Spills and dust fall through the key opening in a cleaning robot's top, right above its main board. Your part keeps them off and carries the small key board.

Heights are from the main board's upper face. In plan, the origin is midway between the rear board screws, with y forward.
- Board screws, 2.9 mm, shared with your part: (±58, 0) and (±16, 41).
- Posts of the housing, 6.8 mm thick, come through at (±57, 22.5).
- Key board, 64 x 24 mm, centred on (0, 20): underside at 9.4 mm, with 2.2 mm screws at (±27, 20).
- Plugs that must stay reachable from above: a rear row from y = -7 back, side rows at x = ±76.5, front ones at x = ±33 to ±55, y = 42.6, and corner ones at (±67.5, 37).

The housing's roof is at 13.4 mm. A key press is 1.6 N; the housing stops harder ones. 300,000 a year.

Light loads and a need to insulate point to a cheap, tough plastic, so the shield is a 1.5 mm plate moulded in polypropylene. Its top lies at 9.4 mm, where the key board rests directly on it.

The outline fills the space between the plugs: 140 mm wide, from y = -5 to 47, and set back to y = 38 before the front plugs. Its front corners are cut off for the corner plugs. The plugs named in the brief stay reachable with the shield in place.

Four cups, 9.4 mm in diameter, go down to the board at its screws. The screw heads sit at their bottoms, so a short screw clamps shield and board together and no extra fasteners are needed. Two 5 mm bosses hang below the plate and give the key board's screws 6 mm of depth. The posts pass through 8.5 mm holes, with 0.85 mm all round, so nothing has to be aligned.

On a flat plate, water would run over the edges and through the gaps round the posts onto the main board. So the top has a closed rim round the key board, 1 mm thick and 2 mm high, from x = -50 to 50 and y = -4 to 36. This leaves the post holes and the cups outside, and 2 mm under the roof for the key board's lead. No hole inside the rim goes through. With the key board in place it holds about 5 ml; a bigger spill would still run over.

The model, in CadQuery:

```python
"""Board shield. The brief's origin, on the main board's upper face, lies at (0, 102, 60.6) here; y is forward and z up."""

import cadquery as cq

SIDES = (1, -1)  # right, left
DRAFT = 0.6
CLEAR = 3.2
SMALL_PILOT = 1.75
SMALL_BOSS = 5
KEY_Y = 122
TOWERS = [(s * x, y) for x, y in ((57, 124.5), (158.5, 16), (148, -62), (66, -147)) for s in SIDES]
BOARD_Z, BOARD_T = 59, 1.6
BOARD_SCREWS = [(s * x, y) for x, y in ((58, 102), (16, 143)) for s in SIDES]
BOARD_POST_HOLE = 8.5
SHIELD_Z, SHIELD_T = 68.5, 1.5
KEY_SCREW_X = 27


def level(z):
    return cq.Workplane("XY", origin=(0, 0, z))


foot, top = BOARD_Z + BOARD_T, SHIELD_Z + SHIELD_T
key_screws = [(s * KEY_SCREW_X, KEY_Y) for s in SIDES]

outline = [(-70, 97), (70, 97), (70, 131), (56, 140), (26, 140), (21, 149), (-21, 149), (-26, 140), (-56, 140), (-70, 131)]
shield = level(SHIELD_Z).polyline(outline).close().extrude(SHIELD_T).edges("|Z").fillet(2)

# a closed rim round the key board, which holds spills
pool = level(top).center(0, 118).rect(98, 38).extrude(2).edges("|Z").fillet(2)
rim = level(top).center(0, 118).rect(100, 40).extrude(2).edges("|Z").fillet(3).cut(pool)
shield = shield.union(rim)

board_bosses = level(SHIELD_Z).pushPoints(BOARD_SCREWS).circle(9.4 / 2).extrude(foot - SHIELD_Z, taper=DRAFT)
key_bosses = level(SHIELD_Z).pushPoints(key_screws).circle(SMALL_BOSS / 2).extrude(top - 7 - SHIELD_Z, taper=DRAFT)
shield = shield.union(board_bosses).union(key_bosses)

shield = (
    shield
    .copyWorkplane(level(top))
    .pushPoints(BOARD_SCREWS).circle(6.6 / 2).cutBlind(foot + SHIELD_T - top, taper=DRAFT)
    .copyWorkplane(level(foot))
    .pushPoints(BOARD_SCREWS).circle(CLEAR / 2).cutBlind(SHIELD_T)
    .copyWorkplane(level(top))
    .pushPoints(key_screws).circle(SMALL_PILOT / 2).cutBlind(-6, taper=DRAFT)
    .copyWorkplane(level(SHIELD_Z))
    .pushPoints(TOWERS[:2]).circle(BOARD_POST_HOLE / 2).cutBlind(SHIELD_T)
)

result = shield
```
